Between a fast acetal gear and the steel gear on the wheel's axle sits the gear I'd like from you: 100,000 a year, greased for life.

It turns on a fixed 1.5 mm steel pin between two thrust faces 7.2 mm apart. Take the motor-side face as zero.

- The driving teeth are 12, module 0.4, shift +0.3, 8 mm away, from −0.7 to 3.1 mm. That stage reduces by 2.33.
- The driven gear has 22 teeth, module 0.5, shift −0.35, also 8 mm away, from 4.3 to 6.9 mm. That stage reduces by 2.2.
- The axle's 6.4 mm head starts at 3.3 mm, on the same axis as the driven gear.

All teeth have a 20° pressure angle. Your part runs at 2,300 rpm. At motor stall it carries 20 mN·m.

Two gears in one: 28 teeth of module 0.4 take the drive, and 10 teeth of module 0.5 pass it on. Moulding them together removes a joint that could slip. Nylon runs quietly between acetal and steel, and it avoids acetal rubbing on acetal.

The small teeth see the most: 20 / 2.5 = 8 N at stall. Over the 2.6 mm that mesh, with a form factor of 0.3, that is 8 / (2.6 × 0.5 × 0.3) = 21 MPa, which PA6 carries for a short stall. Their shift of +0.35 thickens the roots and removes most of the undercut that ten teeth would have.

The large wheel is 2.6 mm wide. It reaches past the rim of the axle's head, so it has to stop short of it, and 0.6 mm is left. The part is 7 mm long overall, for 0.2 mm of end play. The 1.6 mm bore runs freely on the pin and is chamfered at the small end.

The model, in FreeCAD:

```python
"""Second gear."""

import math

import FreeCAD as App
import Part
from FreeCAD import Vector

FINE, COARSE = (0.4, 12, 28, 0.3), (0.5, 10, 22, 0.35)
PRESSURE_ANGLE = 20
BACKLASH = 0.06
PINION_LEAD = 0.3
SECOND_L = 7
WHEEL_W = 2.6
GEAR_BORE = 1.6


def gear_outline(module, teeth, shift):
    """Involute teeth, the first on +X."""
    pitch, press = module * teeth / 2, math.radians(PRESSURE_ANGLE)
    base, root, tip = pitch * math.cos(press), pitch - module * (1.25 - shift), pitch + module * (1 + shift)
    half = (module * (math.pi / 2 + 2 * shift * math.tan(press)) - BACKLASH / 2) / (2 * pitch) + math.tan(press) - press
    start = max(base, root)
    radii = [start + (tip - start) * k for k in (0, 0.15, 0.4, 0.7, 1)]
    flank = [(r, half - math.tan(math.acos(base / r)) + math.acos(base / r)) for r in radii]

    def at(radius, angle):
        return Vector(radius * math.cos(angle), radius * math.sin(angle), 0)

    def spline(points):
        curve = Part.BSplineCurve()
        curve.interpolate(points)
        return curve.toShape()

    edges = []
    for k in range(teeth):
        mid, step = 2 * math.pi * k / teeth, 2 * math.pi / teeth
        rising, falling = [at(r, mid - a) for r, a in flank], [at(r, mid + a) for r, a in flank]
        edges.append(spline(rising))
        edges.append(Part.Arc(rising[-1], at(tip, mid), falling[-1]).toShape())
        edges.append(spline(falling))
        edges.append(Part.Arc(falling[0], at(root - 0.01, mid + step / 2), at(start, mid + step - flank[0][1])).toShape())
    return Part.Face(Part.Wire(edges))


def pinion_outline(stage):
    return gear_outline(stage[0], stage[1], stage[3])


def wheel_outline(stage):
    return gear_outline(stage[0], stage[2], -stage[3])


stage = COARSE
length = SECOND_L

wheel = wheel_outline(FINE).extrude(Vector(0, 0, WHEEL_W))
# The pinion stands on the wheel
pinion = pinion_outline(stage).translated(Vector(0, 0, WHEEL_W)).extrude(Vector(0, 0, length - WHEEL_W))
gear = wheel.fuse(pinion)
gear = gear.cut(Part.makeCylinder(GEAR_BORE / 2, length))
gear = gear.cut(Part.makeCone(GEAR_BORE / 2, GEAR_BORE / 2 + PINION_LEAD, PINION_LEAD, Vector(0, 0, length - PINION_LEAD)))

result = gear
Part.show(result)
```
